One screw clamps the two halves of a carpet knife and, when loosened, lifts the upper half with it. This part is its core; a zinc head is cast round its top. Heights are from the joint face, positive toward the head.

- Lower half: M6 x 1 thread, from the joint face through to -9.3 mm. Nothing may stick out, and at least 1.5 diameters must reach in.
- Upper half: 6.25 mm hole, underside of its bridge at 4.2 mm.
- Below the bridge: a wave washer 0.6 mm high when fitted, then a lifting washer 0.5 mm thick with a 6.06 mm bore, then a retaining clip 0.7 mm thick for a 5 mm groove.
- Head: zinc from 7 mm up to 10.6 mm at its thinnest; it must not slip or pull off.
- Load: 1 N m, 800 N pull.
- Quantity: 50,000 a year.

The stack under the bridge fixes the groove: 4.2 - 0.6 - 0.5 puts its upper edge at 3.1 mm, and it is 0.75 mm wide for the 0.7 mm clip. Its 5 mm root is a narrow section in the load path, and 800 / 19.6 gives 41 MPa, little for a tempered bolt steel such as 23MnB4.

The stud ends at -9 mm, which gives 1.5 diameters of reach and stays 0.3 mm inside the lower half. A 0.6 mm chamfer helps it start.

At the top, a hexagon 8 mm across flats and 1.8 mm high keys the zinc against turning and pulling. It starts at 7.9 mm, so zinc closes round it above and below.

I cold head the blank, then roll thread and groove, which wastes little steel. The shank is ground to 6 mm afterwards, because rolling raises ridges beside the groove and the washer has only 0.06 mm to spare.

CAD program (FreeCAD, mm):

```python
"""Screw stud."""

import math

import FreeCAD as App
import Part
from FreeCAD import Vector

POCKET_FLOOR = 7
BRIDGE = POCKET_FLOOR - 2.8
THREAD_D = 6
SHANK_D, STUD_TIP = 6, -9  # the shank is ground to h7 after its groove is rolled
HEX_AF, HEX_Z, HEX_H = 8, 7.9, 1.8  # keys the stud in the head
WAVE_H = 0.6
WASHER_T = 0.5
CLIP_ID = 5
CLIP_T = 0.7
WASHER_Z = BRIDGE - WAVE_H - WASHER_T
CLIP_GROOVE_W = CLIP_T + 0.05

stud = Part.makeCylinder(SHANK_D / 2, HEX_Z - STUD_TIP, Vector(0, 0, STUD_TIP))
stud = stud.makeChamfer(0.6, [e for e in stud.Edges if e.BoundBox.ZMax < 0])

hex_r = HEX_AF / 2 / math.cos(math.pi / 6)
corners = [
    Vector(
        hex_r * math.cos(i * math.pi / 3),
        hex_r * math.sin(i * math.pi / 3),
        HEX_Z,
    )
    for i in range(6)
]
hexagon = Part.Face(Part.makePolygon(corners + corners[:1])).extrude(Vector(0, 0, HEX_H))

# groove for the clip
groove_base = Vector(0, 0, WASHER_Z - CLIP_GROOVE_W)
groove = Part.makeCylinder(THREAD_D, CLIP_GROOVE_W, groove_base).cut(
    Part.makeCylinder(CLIP_ID / 2, CLIP_GROOVE_W, groove_base)
)

result = stud.fuse(hexagon).cut(groove).removeSplitter()
Part.show(result)
```
